Stacked 11.5 mm high, these sheets form the iron of a two-phase stepper's stator. Positions are from the motor's axis, with x through the tie screws.

- Rotor: 20.9 mm diameter, 50 teeth 0.44 wide, running 0.05 mm from the bore. 200 steps a turn, with low detent torque.
- Eight coils, each 3.4 mm long radially and 1.24 thick, kept 0.23 from the iron by insulation.
- The wire is laid by a needle that needs a 1.4 mm gap between poles.
- Two tie screws in 2.3 mm sleeves pass through at x ±13.5.
- End caps with 35.2 mm bores grip the outside by up to 0.04.
- The field alternates at up to 833 Hz.
- The stack must hold together before the caps go on.
- 2.3 million sheets a year.

Alternating flux calls for thin electrical steel, and millions of identical sheets call for a progressive die. I use M400-50A, 0.5 mm thick, so 23 sheets make the stack.

The eight poles stand 22.5° off the screw line, which puts both screws in the middle of a winding slot, so the sheet needs no holes for them. Necks are 3 mm wide. The yoke carries half a pole's flux each way. At its thinnest, in the slots' corners, it is 1.46 mm, which nearly matches the neck.

Each pole has six teeth, 0.44 wide (0.48 for the end ones), at 6.9° against the rotor's 7.2°. They don't all line up at once, which lowers the detent torque. The finer pitch also leaves room for the 1.4 mm throat.

Four grooves in the rim, each behind a pole, take the laser welds below the surface that the caps grip. The outside is 35.24 mm and the bore 21.0, both ground to size on the welded stack.

The model, in CadQuery:

```python
"""Stator lamination."""

import math
import cadquery as cq

REGISTER_D = 35.2  # centres each cap on the stack
SHEET = 0.5
DIE_ROLL = 0.1
STACK_D = REGISTER_D + 0.04  # a light press in both caps
SEAMS = 4
SEAM_W = 1.2
SEAM_DEPTH = 0.35
BEAD_D = 0.6
BEAD_DEPTH = 0.1
POLES = 8
POLE_HALF = 180 / POLES
BORE_D = 21
POLE_TEETH = 6
POLE_TOOTH_PITCH = 6.9  # finer than the rotor's, which keeps the detent torque low
TOOTH_W = 0.44
TOOTH_FLANK = 20
POLE_TOOTH_DEPTH = 0.5
NECK_W = 3
SHOE_BACK = 11.6  # from the axis, along a slot
YOKE_FLAT = 15.8  # from the axis, along a pole
SLOT_BOTTOM = 15.9  # from the axis, along a slot
THROAT_W = 1.4  # the winding needle passes here
PUNCH_R = 0.25
POLE_ANGLES = [POLE_HALF + k * 360 / POLES for k in range(POLES)]


def tan(degrees):
    return math.tan(math.radians(degrees))


def turned(x, y, degrees):
    """The point (x, y), turned about the origin."""
    a = math.radians(degrees)
    return x * math.cos(a) - y * math.sin(a), x * math.sin(a) + y * math.cos(a)


def slot_corners():
    """The winding slot that lies on +x: shoe backs, necks, yoke flats and bottom."""
    sin, cos = math.sin(math.radians(POLE_HALF)), math.cos(math.radians(POLE_HALF))
    side, flat = NECK_W / 2, YOKE_FLAT
    along_pole = [((SHOE_BACK - side * sin) / cos, side), (flat, side), (flat, (SLOT_BOTTOM - flat * cos) / sin)]
    lower = [turned(u, v, -POLE_HALF) for u, v in along_pole]
    return lower + [(x, -y) for x, y in reversed(lower)]


def tooth_gap_corners(radius, pitch, depth):
    """The gap between two teeth, on +x, from half a millimetre clear of their tips."""
    half, clear = radius * math.sin(math.radians(pitch / 2)) - TOOTH_W / 2, 0.5
    mouth, root = half + clear * tan(TOOTH_FLANK), half - depth * tan(TOOTH_FLANK)
    return [(radius - clear, -mouth), (radius + depth, -root), (radius + depth, root), (radius - clear, mouth)]


def punches(corners, angles):
    """One prism through the sheet at each angle, from corners drawn on +x."""
    outlines = cq.Workplane("XY")
    for angle in angles:
        outlines = outlines.polyline([turned(x, y, angle) for x, y in corners]).close()
    return outlines.extrude(SHEET)


r = STACK_D / 2

# The rolled edge that blanking leaves
blank = (
    cq.Workplane("XZ")
    .polyline([(0, 0), (r, 0), (r, SHEET - 1.5 * DIE_ROLL), (r - DIE_ROLL, SHEET), (0, SHEET)])
    .close()
    .revolve(360, (0, 0, 0), (0, 1, 0))
)

# The rim, with a weld groove behind every second pole; the laser melts the tongue in each groove into a bead
grooves = (
    cq.Workplane("XY")
    .polarArray(r - SEAM_DEPTH + SEAM_W / 2, -POLE_HALF, 360, SEAMS)
    .rect(SEAM_W, SEAM_W)
    .extrude(SHEET)
    .edges("|Z")
    .fillet(PUNCH_R)
)
beads = (
    cq.Workplane("XY")
    .polarArray(r - BEAD_DEPTH - BEAD_D / 2, -POLE_HALF, 360, SEAMS)
    .circle(BEAD_D / 2)
    .extrude(SHEET)
)

# The bore with its tooth gaps
bore = cq.Workplane("XY").circle(BORE_D / 2).extrude(SHEET)
gap_angles = [
    pole + (k - (POLE_TEETH - 2) / 2) * POLE_TOOTH_PITCH
    for pole in POLE_ANGLES
    for k in range(POLE_TEETH - 1)
]
tooth_gaps = punches(tooth_gap_corners(BORE_D / 2, POLE_TOOTH_PITCH, POLE_TOOTH_DEPTH), gap_angles)
throats = (
    cq.Workplane("XY")
    .polarArray(SHOE_BACK - 0.5, 0, 360, POLES)
    .rect(2, THROAT_W)
    .extrude(SHEET)
)

slots = punches(slot_corners(), [k * 360 / POLES for k in range(POLES)]).edges("|Z").fillet(PUNCH_R)

result = blank.cut(grooves).union(beads).cut(bore).cut(tooth_gaps).cut(slots).cut(throats)
```
